This bracket carries the drone's folding front right arm. Datum: a point on the open arm's axis, 50 mm outboard of the side beam's outer face, at mid-height.

- Beam: 60 mm high, 12° nose down. M6 bolts 98 mm behind and 35 mm ahead of the datum, 22 mm above and below; other bolt heads 70 mm ahead.
- Arm: swept 33° forward, drooping 1.5°. It folds 125° back and down about a 10 × 65 mm shoulder screw, 35 mm to the fold side, leaning 7°. Its knuckle is 51.4 mm high.
- Latch side: 6 mm catch pin at 33 mm, in a 9.8 mm wide hook; M6 stop screw at 16.5 mm, 15 mm up; M4 sensor at 39 mm, 9 mm inboard.
- Folded arm: held by an 8 × 27.4 mm buffer, sunk 12 mm, 29.5 mm to the fold side and 26 mm inboard. The arm's heel stops against the bracket 24 mm to the fold side and 17 mm inboard.
- Leads: 30 mm grommet on the axis.

Design for 265 N of lift, 633 mm out. Outdoors, wet; 20,000 a year.

The lift bends the joint with 265 N × 633 mm = 168 N m, and the leads want the middle free. That calls for a hollow box with ears beside it. At 20,000 a year I die-cast it in A380, drafted along the arm's axis with the cavity open toward the beam.

The box is 48 × 60 mm at its face, with 3.5 mm walls, and 6.6 mm on the fold side, where the folded arm's heel lands; milling the fork leaves about 4 mm of that over the outer 13 mm. The box runs into a 7 mm flange with four bolt holes. Two ears, 6.5 mm thick, straddle the knuckle with 0.2 mm on each side. They stand 58 mm apart between centres, so each takes 2.9 kN, or 44 MPa on the pin's bearing area.

Because the pin leans, lift also presses the arm onto the stop screw: 265 N × sin 7° × 633 mm over 51.5 mm is about 400 N. A thick boss backs that screw. A rib about 8 mm thick holds the catch pin inside the hook, and a pocket takes the buffer. Only the fork's faces, the bores and the threads are machined.

The part in build123d (millimetres):

```python
"""Front right hinge seat."""

import math
from build123d import *

BODY_HEIGHT, BODY_SLANT = 355, 12
BEAM_W = 22
BEAM_X = 139
PORT_Z = 22
BEAM_OUT = BEAM_X + BEAM_W / 2
MID_CROSS_Y = 212
FRONT, REAR = -1, 1
HINGE_X, HINGE_Y, HINGE_Z = 200, 310, {FRONT: 0, REAR: -8}
SWEEP = {FRONT: 33, REAR: 35}
DROOP = {FRONT: 1.5, REAR: 1}
HINGE_ROLL = {FRONT: 7, REAR: 8}
PIN_Y = 35
PIN_D = 10
EAR_IN, EAR_OUT, EAR_R, FORK_FLOOR, FORK_BACK, FORK_R = 25.9, 32.4, 13, -13.4, 21.6, 4.2
TURRET_W, TURRET_H, SEAT_WALL, SEAT_FLANGE, SEAT_BOLT_Y = 48, 60, 3.5, 7, {FRONT: 345, REAR: 364}
SEAT_OUTLINE = {FRONT: [(199, 31), (199, -61), (245, -61), (322, -30), (378, -30), (378, 40), (280, 40)],
                REAR: [(175, -29.5), (175, 20), (228, 55), (256, 55), (325, 30), (373, 30), (373, -30), (322, -46), (284, -46), (268, -29.5)]}
HINGE_WAY = 30
HINGE_WAY_WALL = 2.3
CATCH = (0, -33)
LATCH_PIN_D = 6
SEAT_RELIEF = 0.6
STOP_SCREW = (-16.5, 15)
STOP_WALL = 6.6
SENSOR_X = -9
CATCH_RIB = -39.4
SENSOR = Pos(SENSOR_X, CATCH_RIB) * Rot(0, 0, 18) * Rot(90, 0, 0)  # leans, so that its tap passes the flange
BUFFER_FACE = -26
BUFFER_DEPTH = 12
BUFFER_Y = 29.5
BUFFER_W = 8
BUFFER_HALF = 14
FIN_Z = 4.5
CUT, COMMON = Mode.SUBTRACT, Mode.INTERSECT
PITCH = {2.5: 0.45, 3: 0.5, 4: 0.7, 5: 0.8, 6: 1, 8: 1.25, 20: 2.5}
ALONG_X = Plane.YZ  # sketch y, z; depth x


def sin(degrees):
    return math.sin(math.radians(degrees))


def cos(degrees):
    return math.cos(math.radians(degrees))


def tan(degrees):
    return math.tan(math.radians(degrees))


def spot(place, *point):
    """A point of a placed piece, in the axes that it is placed in."""
    return (place * Pos(*point)).position


def way(place, *direction):
    return spot(place, *direction) - place.position


BODY = Pos(0, 0, BODY_HEIGHT) * Rot(BODY_SLANT, 0, 0)


def arm_place(side, end):
    along = Vector(side * cos(SWEEP[end]) * cos(DROOP[end]), end * sin(SWEEP[end]) * cos(DROOP[end]), -sin(DROOP[end]))
    return Plane(spot(BODY, side * HINGE_X, end * HINGE_Y, HINGE_Z[end]), along, along.cross(Vector(0, 0, 1).cross(along))).location


def hinge_place(side, end):
    """x along the open arm, y toward the side that it folds to, z along the pin."""
    return arm_place(side, end) * Rot((180 if side == end else 0) - side * HINGE_ROLL[end], 0, 0)


def rect(width, length, radius=0, x=0, y=0):
    return [(x + a * width / 2, y + b * length / 2, radius) for a, b in ((-1, -1), (1, -1), (1, 1), (-1, 1))]


def span(x0, x1, y0, y1, radius=0):
    return rect(abs(x1 - x0), abs(y1 - y0), radius, (x0 + x1) / 2, (y0 + y1) / 2)


def sketch(corners, z=0, inset=0):
    """A face through corners (x, y) or (x, y, radius), drawn in all round by inset."""
    points = [Vector(c[0], c[1], z) for c in corners]
    sense = math.copysign(1, sum(a.cross(b).Z for a, b in zip(points, points[1:] + points[:1])))
    runs = []
    for k, corner in enumerate(corners):
        a, b = (points[k] - points[k - 1]).normalized(), (points[(k + 1) % len(points)] - points[k]).normalized()
        tip = points[k] + Vector(0, 0, sense).cross(a + b) * (inset / (1 + a.dot(b)))
        if len(corner) > 2 and corner[2]:
            radius, half = max(corner[2] - inset * sense * math.copysign(1, a.cross(b).Z), 0.2), a.get_angle(b) / 2
            runs.append([tip - a * radius * tan(half), tip + (b - a).normalized() * radius * (1 / cos(half) - 1), tip + b * radius * tan(half)])
        else:
            runs.append([tip])
    edges = []
    for run, following in zip(runs, runs[1:] + runs[:1]):
        if len(run) == 3:
            edges.append(Edge.make_three_point_arc(*run))
        if (run[-1] - following[0]).length > 1e-5:
            edges.append(Edge.make_line(run[-1], following[0]))
    return Face(Wire(edges))


def pad(corners, z0, z1, draft=0, mode=Mode.ADD, on=Plane.XY):
    """Extrudes the outline from z0 to z1, narrowing by the draft."""
    if draft:
        return loft([on * sketch(corners, z0), on * sketch(corners, z1, abs(z1 - z0) * tan(draft))], ruled=True, mode=mode)
    return extrude(on * sketch(corners, z0), z1 - z0, dir=on.z_dir, mode=mode)


def turned(profile, mode=Mode.ADD, on=Plane.XY):
    """Revolves a profile of (radius, z) or (radius, z, fillet)."""
    return revolve(on * (Plane.XZ * sketch(profile)), Axis(on.origin, on.z_dir), mode=mode)


def boss(d, z0, z1, draft=0, at=((0, 0),), mode=Mode.ADD, on=Plane.XY):
    """Round bosses or cored holes, d across at z0 and narrowing toward z1."""
    profile = [(0, z0), (d / 2, z0), (d / 2 - abs(z1 - z0) * tan(draft), z1), (0, z1)]
    return add([turned(profile, Mode.PRIVATE, Plane(on.location * Pos(x, y))) for x, y in at], mode=mode)


def hole(at, along, d, depth, kind="drill"):
    """kind: drill, ream or tap; depth is that of the full size."""
    return {"at": Vector(at), "along": Vector(along).normalized(), "d": d, "depth": depth, "kind": kind}


def pilot(h):
    """Diameter and depth of the drill that goes first."""
    if h["kind"] == "tap":
        return h["d"] - PITCH[h["d"]], h["depth"] + 2 * PITCH[h["d"]]
    return h["d"] - 0.2 * (h["kind"] == "ream"), h["depth"]


def drill(holes):
    cutters = []
    for h in holes:
        d, depth = pilot(h)
        side = [(h["d"] / 2, h["depth"]), (d / 2, h["depth"]), (d / 2, depth)] if h["kind"] == "tap" else [(h["d"] / 2, depth)]
        cutters.append(turned([(0, -1), (h["d"] / 2, -1), *side, (0, depth + 0.3 * d)], Mode.PRIVATE, Plane(h["at"], z_dir=h["along"])))
    add(cutters, mode=CUT)


def mirrored(shape, about):
    with BuildPart() as p:
        add(shape)
        mirror(about=about, mode=Mode.REPLACE)
    return p.part


def seat_face(end):
    """The beam's outer face as the right-hand seat sees it; x along the beam, z outward."""
    return Plane(hinge_place(1, end).inverse() * BODY * Pos(BEAM_OUT, 0, 0) * ALONG_X.location)


def hinge_seat_holes(end):
    face = seat_face(end)
    holes = [hole(face.from_local_coords((end * y, z, SEAT_FLANGE)), -face.z_dir, 6.6, SEAT_FLANGE + 1) for y in (MID_CROSS_Y, SEAT_BOLT_Y[end]) for z in (PORT_Z, -PORT_Z)]
    return holes + [hole((0, PIN_Y, EAR_OUT), (0, 0, -1), PIN_D, 2 * EAR_OUT + 2, "ream"), hole((*CATCH, FIN_Z), (0, 0, -1), LATCH_PIN_D, 2 * FIN_Z + 2, "ream"),
                    hole((-SEAT_RELIEF, *STOP_SCREW), (-1, 0, 0), 6, 11, "tap"), hole(SENSOR.position, way(SENSOR, 0, 0, -1), 4, 22, "tap")]


def grommet_seat(back):
    """A hole in the wall that ends at back, sunk toward the parting of the fold so that the grommet's lip lies below it."""
    r, front = HINGE_WAY / 2, back - math.copysign(HINGE_WAY_WALL, back)
    return [(0, back), (r, back), (r + 0.12, front), (r + 1.9, front), (r + 2.1, 0), (0, 0)]


cast = False
end = FRONT
cast = cast

face = seat_face(end)
rim = [face.from_local_coords((end * y, z, 0)) for y, z in SEAT_OUTLINE[end]]
wall, roof, box = TURRET_W / 2, TURRET_H / 2 - SEAT_WALL, BUFFER_Y + BUFFER_W / 2
with BuildPart() as ear:
    pad([(-110, 2), (-2, 5), (EAR_R, 25, EAR_R), (EAR_R, PIN_Y + EAR_R, EAR_R), (-110, PIN_Y + EAR_R + 2.5)], 15, 40)
    pad(span(0, 60, EAR_IN - 0.25, EAR_OUT + 0.25), EAR_R, -111, -0.55, COMMON, ALONG_X)
with BuildPart() as rib:
    pad([(-60, -45), (7, -45), (7, -27.2, 2), (-SEAT_RELIEF, -27), (-SEAT_RELIEF, -20), (-60, -20)], -10, 10)
    pad(span(CATCH_RIB + 0.17, -19, 0.7 - FIN_Z, FIN_Z - 0.7, 1), 7, -60, -0.6, COMMON, ALONG_X)
with BuildPart() as p:
    pad([(q.Y, q.Z, 5) for q in rim], -118, 30, 0.9, on=ALONG_X)  # flange
    last = max(end * h["at"].Y for h in hinge_seat_holes(end)[:4]) + (10.5 if end == FRONT else 7)
    pad(span(-end * 150, end * last, -90, 90), -118, 30, 0.6, COMMON, ALONG_X)  # edge for the gate
    split(bisect_by=face.offset(SEAT_FLANGE), keep=Keep.BOTTOM)
    pad(rect(TURRET_W, TURRET_H, 10), -SEAT_RELIEF, -110, -1, on=ALONG_X)  # turret
    pad(span(10, box + SEAT_WALL, -roof, roof), BUFFER_FACE, -110, -1, on=ALONG_X)  # box for the buffer
    add([ear.part, mirrored(ear.part, Plane.XY), rib.part])
    split(bisect_by=face, keep=Keep.TOP)
    pad(span(SEAT_WALL - wall, wall - STOP_WALL, -roof, roof, 5.5), -4.5, -112, -1.3, CUT, ALONG_X)
    pad(span(0, box, 1 - roof, roof - 1, 1.5), BUFFER_FACE - SEAT_WALL, -112, -1, CUT, ALONG_X)
    pad(span(box - BUFFER_W - 3.3, box + 2, -BUFFER_HALF - 3.3, BUFFER_HALF + 3.3, 1.5), BUFFER_FACE - 2, BUFFER_FACE - BUFFER_DEPTH - SEAT_WALL, 2, on=ALONG_X)
    y, z = STOP_SCREW
    pad([(1 - wall, z - 6), (y + 6, z - 6), (y + 6, roof + 2), (1 - wall, roof + 2, 9)], -4, -9, 3, on=ALONG_X)  # boss for the stop screw
    boss(HINGE_WAY + 4.2, -10, -4.5, 3, mode=CUT, on=ALONG_X)
    turned(grommet_seat(-4.5), CUT, ALONG_X)
    pad(rect(BUFFER_W + 0.6, 2 * BUFFER_HALF + 0.6, 0.6, BUFFER_Y), BUFFER_FACE, BUFFER_FACE - BUFFER_DEPTH, 1.2, CUT, ALONG_X)
    if not cast:
        pad(span(FORK_BACK, 60, -EAR_IN, EAR_IN, FORK_R), FORK_FLOOR, 20, mode=CUT, on=ALONG_X)
        pad(span(0, 60, -EAR_IN, EAR_IN), -SEAT_RELIEF, 20, mode=CUT, on=ALONG_X)
        for k in (1, -1):
            pad(span(0, 60, k * EAR_OUT, k * 40), FORK_FLOOR, 20, mode=CUT, on=ALONG_X)
        drill(hinge_seat_holes(end))

result = p.part
```
